One half of a small gear motor's case; it carries shaft, gear pin and motor. Datum: output axis and seam. x runs toward the motor; depths go down from the seam.

- Output journal: 5.4 mm at its outer end, thicker inward by 0.5° of draft (5.47 at the shoulder); shoulder at depth 4.85, ending at 9.2. Up to 56 N radial, standing; 200 rpm.
- Fixed pin: 2 mm, at x 11.5, down to 7.5. A 15.6 mm gear on it rests at depth 4.6.
- Another gear, 19.2 mm across, turns on the output axis down to 1.3.
- Motor on the seam along x: front face at 25.6, nose 6.15 × 1.7, can 20.1 round and 15.1 across flats.
- Other half: 1.8 mm sockets, 2.4 deep, at (−8.5, ±8.5) and (23.9, ±9.2); 2 mm tapping screws at (23.2, ±6), reaching 5.7 deep.
- Bracket: M3 screws at (20.5, ±8.75); 2.8 mm tab hole at (−13.6, 0).
- Motor strap: 1 mm thick, window 5.4 wide, caught at x 30.9, pulling 4 N toward +x.
- Indoors; 1,000,000 a year.

The half has to place a shaft, a pin and a motor accurately, a million times a year. That suits one ABS moulding, with 0.6° of draft and no slides.

The walls round the gears are 1.2 mm and the case is 8.6 deep. An inner boss lengthens the shaft's bearing to 3.3 mm, so the standing load gives 56 / (5.4 × 3.3) = 3.1 MPa. The journal has 0.14 mm of play.

A second boss ends at depth 4.6, where the gear rests, and holds the pin in a blind seat with four crush ribs. Ramped ribs in the neck take up the play on the motor's flats.

Four pegs, 1.8 × 2 mm, enter the other half. The screws cut their threads in 1.6 mm pilot holes, which open through the outer face so that a screw can't bottom. The strap's hook has its barb over a slit, through which the mould's core forms the underside.

CAD program (FreeCAD, mm):

```python
"""Housing base, built upside down: z = 0 is the seam and +Z is depth. The constants in _Z are levels above the seam, so they are negative here."""

import FreeCAD as App
import Part
from FreeCAD import Vector
from math import radians, sqrt, tan

DRAFT = 0.6
WALL = 1.2
CASE_WIDTH = 22.4
BASE_DEPTH = 8.6
NOSE_X = -CASE_WIDTH / 2
BULKHEAD_X = 25.6
NECK_END_X = 37
NECK_R = 11.25
NECK_FLAT = BASE_DEPTH
CORNER_R = 4.5
EDGE_R, ROOT_BLEND = 0.4, 0.3
TAB_LENGTH, TAB_WIDTH, TAB_HALF = 4.6, 5, 1.4
TAB_HOLE_X, TAB_HOLE_D = -13.6, 2.8
MOUNT_X, MOUNT_PITCH, MOUNT_D = 20.5, 17.5, 3.1  # TT gear motor bracket: two M3 screws, which pass at the least moulded size
MOUNT_BOSS_D = 5.4
SCREW_X, SCREW_PITCH = 23.2, 12
SCREW_D = 2
SCREW_BOSS_D = 4.2
SCREW_PILOT_D = 1.6
NOSE_PEG_X, NOSE_PEG_PITCH, REAR_PEG_X, REAR_PEG_PITCH = -8.5, 17, 23.9, 18.4
PEG_D, PEG_LENGTH, PEG_POST_D = 1.8, 2, 2.8
SOCKET_POST_D = 4
HOOK_X, HOOK_LENGTH, HOOK_WIDTH, HOOK_HEIGHT = 30.9, 2.2, 5, 2.3
BARB_REACH, BARB_THICK, HOOK_END_R = 0.7, 1.1, 0.9
SLIT_LENGTH, SLIT_WIDTH = 2, 5.6
NECK_RIB_PITCH, NECK_RIB_R, NECK_RIB_RAMP = 9, 0.25, 1.5
JOURNAL_PLAY = 0.14  # shaft ends in the housing
NECK_PLAY = 0.2  # motor can in the neck, where ribs take it up across the flats
SEAT_PLAY = 0.1  # motor nose and pin
LIGHT_PRESS = 0.02  # the ribs that centre pin and motor can
SEAT_RIBS, SEAT_RIB_R = 4, 0.12
SHAFT_END_PLAY = 0.15
LEAD_IN = 0.3
CENTRES = 11.5
CROWN_BACK_Z = -4.6
COLLAR_Z = -4.85
PIN_BOSS_D, BEARING_BOSS_D = 4.4, 7.8
PIN_D = 2
PIN_FOOT_Z = -7.5
SHAFT_D = 5.4
JOURNAL_PROUD = 0.6
SHAFT_DRAFT = 0.5
MOTOR_D = 20.1
MOTOR_FLATS = 15.1
MOTOR_NOSE_D = 6.15

ORIGIN = Vector(0, 0, 0)
X_AXIS, Y_AXIS, Z_AXIS = Vector(1, 0, 0), Vector(0, 1, 0), Vector(0, 0, 1)


def slope(angle):
    return tan(radians(angle))


def pair(x, pitch):
    return [Vector(x, pitch / 2, 0), Vector(x, -pitch / 2, 0)]


def copies(shape, points):
    return [shape.translated(p) for p in points]


PEGS = pair(NOSE_PEG_X, NOSE_PEG_PITCH) + pair(REAR_PEG_X, REAR_PEG_PITCH)


def taper_pin(d, start, end, draft=DRAFT, flare=0):
    """A round boss or core pin on the Z axis: d across at start, thinner toward end. A flare at start blends a boss or leads into a hole."""
    way = 1 if end > start else -1
    root = [(d / 2 + flare, start), (d / 2, start + way * flare)] if flare else [(d / 2, start)]
    outline = [(0, start)] + root + [(d / 2 - (abs(end - start) - flare) * slope(draft), end), (0, end), (0, start)]
    profile = Part.Face(Part.makePolygon([Vector(r, 0, z) for r, z in outline]))
    return profile.revolve(ORIGIN, Z_AXIS, 360)


def ribbed_seat(d, mouth, end, play=SEAT_PLAY, crush=LIGHT_PRESS, ribs=SEAT_RIBS):
    """The core of a seat for a pin of diameter d, with ribs along it that the lead-in ramps."""
    seat = Part.makeCylinder((d + play) / 2, end - mouth, Vector(0, 0, mouth))
    rib = Part.makeCylinder(SEAT_RIB_R, end - mouth, Vector((d - crush) / 2 + SEAT_RIB_R, 0, mouth))
    seat = seat.cut([rib.rotated(ORIGIN, Z_AXIS, 360 * i / ribs) for i in range(ribs)])
    return seat.fuse(taper_pin(d + play + 2 * LEAD_IN, mouth, mouth + 2 * LEAD_IN, 45)).removeSplitter()


def journal(start, face_z, play, flare):
    """The round part of a shaft end, or with play its bearing, out through the housing's face; both have the same draft."""
    end = face_z + JOURNAL_PROUD
    return taper_pin(SHAFT_D + play + 2 * (end - start - flare) * slope(SHAFT_DRAFT), start, end, SHAFT_DRAFT, flare)


def flatted(d, flats, x):
    """A circle with two flats square to Z, in the plane at x."""
    r, z = d / 2, flats / 2
    y = sqrt(r ** 2 - z ** 2)
    a, b, c, e = Vector(x, y, -z), Vector(x, y, z), Vector(x, -y, z), Vector(x, -y, -z)
    return Part.Wire([
        Part.Arc(a, Vector(x, r, 0), b).toShape(),
        Part.LineSegment(b, c).toShape(),
        Part.Arc(c, Vector(x, -r, 0), e).toShape(),
        Part.LineSegment(e, a).toShape(),
    ])


def drafted_block(x_min, x_max, width, height, corner_r=0):
    """A block on z = 0 with drafted sides. With corner_r its end at x_min is drafted too, and has round corners."""
    inset = height * slope(DRAFT)
    x, y = x_min + corner_r, width / 2
    block = Part.makeWedge(x, 0, -y, inset - y, x, x_max, height, y, y - inset, x_max - inset).rotated(ORIGIN, X_AXIS, 90)
    if not corner_r:
        return block
    y -= corner_r
    end = Part.makeWedge(x_min, 0, -y, -y, x_min + inset, x, height, y, y, x).rotated(ORIGIN, X_AXIS, 90)
    corner = Part.makeCone(corner_r, corner_r - inset, height, ORIGIN, Z_AXIS, 90)
    corners = [
        corner.rotated(ORIGIN, Z_AXIS, 90).translated(Vector(x, y, 0)),
        corner.rotated(ORIGIN, Z_AXIS, 180).translated(Vector(x, -y, 0)),
    ]
    return block.fuse([end] + corners).removeSplitter()


def case_block(inset, height):
    return drafted_block(NOSE_X + inset, BULKHEAD_X - inset, CASE_WIDTH - 2 * inset, height, CORNER_R - inset)


def housing_skin(depth):
    """Gear case, motor neck and nose tab as one solid."""
    neck = drafted_block(MOUNT_X, NECK_END_X, CASE_WIDTH, NECK_FLAT)
    neck = neck.common(Part.makeCylinder(NECK_R, NECK_END_X + 1, ORIGIN, X_AXIS))
    skin = case_block(0, depth)
    rim = [e for e in skin.Edges if e.CenterOfMass.z > depth - 0.01 and e.CenterOfMass.x < BULKHEAD_X - 1]
    skin = skin.makeFillet(EDGE_R, rim)
    tab = drafted_block(NOSE_X - TAB_LENGTH, NOSE_X + WALL / 2, TAB_WIDTH, TAB_HALF, EDGE_R)
    return skin.fuse([neck, tab]).removeSplitter()


def gear_room(depth, pin_boss_top, bearing_boss_top, nose_post_d):
    """The hollow of a half, less the bosses and posts that stand in it."""
    floor = depth - WALL
    room = case_block(WALL, floor)
    room = room.makeFillet(EDGE_R, [e for e in room.Edges if e.CenterOfMass.z > floor - 0.01])
    posts = [(MOUNT_X, MOUNT_PITCH, MOUNT_BOSS_D), (SCREW_X, SCREW_PITCH, SCREW_BOSS_D), (REAR_PEG_X, REAR_PEG_PITCH, SOCKET_POST_D), (NOSE_PEG_X, NOSE_PEG_PITCH, nose_post_d)]
    for x, pitch, d in posts:
        post = taper_pin(d, depth, -1)
        if x < 0:
            post = post.rotated(ORIGIN, Z_AXIS, 180)  # keeps the seam of the round face inside the wall
        room = room.cut(copies(post, pair(x, pitch)))
    room = room.cut(taper_pin(BEARING_BOSS_D, floor, bearing_boss_top, flare=ROOT_BLEND))
    return room.cut(taper_pin(PIN_BOSS_D, floor, pin_boss_top, flare=ROOT_BLEND).translated(Vector(CENTRES, 0, 0)))


def motor_cradle():
    """Seat for the 130 motor: its nose in the bulkhead, its can in the neck, on two ramped ribs that hold the pinion's depth in the crown gear."""
    flat = (MOTOR_FLATS + NECK_PLAY) / 2
    rib = Part.Face(Part.makePolygon([
        Vector(BULKHEAD_X - WALL, 0, 0), Vector(NECK_END_X - LEAD_IN, 0, 0), Vector(NECK_END_X - LEAD_IN - NECK_RIB_RAMP, NECK_RIB_R, 0),
        Vector(BULKHEAD_X - WALL, NECK_RIB_R, 0), Vector(BULKHEAD_X - WALL, 0, 0)])).revolve(ORIGIN, X_AXIS, 360)
    mouth_x = NECK_END_X - LEAD_IN
    mouth_length = LEAD_IN + 0.1
    spread = 2 * mouth_length * slope(30)
    section = flatted(MOTOR_D + NECK_PLAY, 2 * flat, mouth_x)
    wide_section = flatted(MOTOR_D + NECK_PLAY + spread, 2 * flat + spread, mouth_x + mouth_length)
    cradle = Part.Face(section).extrude(Vector(-mouth_x, 0, 0))
    cradle = cradle.fuse(Part.makeLoft([section, wide_section], True, True))
    # The bulkhead's face has draft
    front = Part.makeBox(30, 60, 60, Vector(0, -30, -30))
    front.Placement = App.Placement(Vector(BULKHEAD_X, 0, flat), App.Rotation(Y_AXIS, DRAFT))
    cradle = cradle.common(front)
    rib_z = (MOTOR_FLATS - LIGHT_PRESS) / 2 + NECK_RIB_R
    cradle = cradle.cut(copies(rib.translated(Vector(0, 0, rib_z)), pair(0, NECK_RIB_PITCH)))
    nose = taper_pin(MOTOR_NOSE_D + SEAT_PLAY, BULKHEAD_X, BULKHEAD_X - WALL - 1, 0, LEAD_IN)
    return cradle.fuse(nose.rotated(ORIGIN, Y_AXIS, 90)).removeSplitter()


def strap_hook():
    """A barb toward the gearbox, a ramp behind it, and rounded ends."""
    top = NECK_FLAT + HOOK_HEIGHT
    side = [
        (HOOK_X, NECK_FLAT), (HOOK_X + HOOK_LENGTH, NECK_FLAT), (HOOK_X + HOOK_LENGTH, top - BARB_REACH), (HOOK_X + HOOK_LENGTH - BARB_REACH, top),
        (HOOK_X - BARB_REACH, top), (HOOK_X - BARB_REACH, top - BARB_THICK), (HOOK_X, top - BARB_THICK), (HOOK_X, NECK_FLAT)]
    hook = Part.Face(Part.makePolygon([Vector(x, -HOOK_WIDTH / 2, z) for x, z in side])).extrude(Vector(0, HOOK_WIDTH, 0))
    crest = [e for e in hook.Edges if abs(e.Length - HOOK_WIDTH) < 1e-6 and e.CenterOfMass.z > top - BARB_REACH - 0.1]
    hook = hook.makeFillet(BARB_REACH, crest)
    ends = Part.makeBox(NECK_END_X, HOOK_WIDTH, 2 * top, Vector(0, -HOOK_WIDTH / 2, -top))
    ends = ends.makeFillet(HOOK_END_R, [e for e in ends.Edges if abs(e.Length - NECK_END_X) < 1e-6])
    return hook.common(ends)


def housing_half(depth, pin_boss_top, bearing_boss_top, nose_post_d):
    """What base and cover have in common."""
    half = housing_skin(depth)
    half = half.cut(gear_room(depth, pin_boss_top, bearing_boss_top, nose_post_d))
    half = half.cut(motor_cradle())
    # Bearing of the shaft end
    half = half.cut(journal(bearing_boss_top, depth, JOURNAL_PLAY, LEAD_IN))
    # Mounting holes
    half = half.cut(copies(taper_pin(MOUNT_D, depth, 0, -DRAFT), pair(MOUNT_X, MOUNT_PITCH)))
    half = half.cut(Part.makeCylinder(TAB_HOLE_D / 2, TAB_HALF, Vector(TAB_HOLE_X, 0, 0)))
    # Strap hook, and the slit through which its barb is moulded
    half = half.fuse(strap_hook()).removeSplitter()
    half = half.cut(Part.makeBox(SLIT_LENGTH, SLIT_WIDTH, NECK_FLAT, Vector(HOOK_X - SLIT_LENGTH, -SLIT_WIDTH / 2, 0)))
    return half.removeSplitter()


def post_core():
    """Cores a rear peg's post out from the base's outer face."""
    return taper_pin(PEG_D, BASE_DEPTH, WALL)


def pilot_relief():
    """Opens a screw's pilot hole through the base's outer face, so that the screw can't bottom."""
    return taper_pin(SCREW_D, BASE_DEPTH, BASE_DEPTH - WALL)


pin_boss_top = -CROWN_BACK_Z  # the motor pinion presses the crown gear onto this boss, which sets their mesh
peg = Part.makeCylinder(PEG_D / 2, PEG_LENGTH, Vector(0, 0, -PEG_LENGTH))
peg = peg.makeChamfer(LEAD_IN, [e for e in peg.Edges if e.CenterOfMass.z < -PEG_LENGTH + 0.01])

base = housing_half(BASE_DEPTH, pin_boss_top, -COLLAR_Z + SHAFT_END_PLAY, PEG_POST_D)
base = base.fuse(copies(peg, PEGS)).removeSplitter()
base = base.cut(ribbed_seat(PIN_D, pin_boss_top, -PIN_FOOT_Z).translated(Vector(CENTRES, 0, 0)))
base = base.cut(copies(taper_pin(SCREW_PILOT_D, 0, BASE_DEPTH - WALL, 0, LEAD_IN), pair(SCREW_X, SCREW_PITCH)))
base = base.cut(copies(pilot_relief(), pair(SCREW_X, SCREW_PITCH)))
base = base.cut(copies(post_core(), pair(REAR_PEG_X, REAR_PEG_PITCH)))

result = base.removeSplitter()
Part.show(result)
```
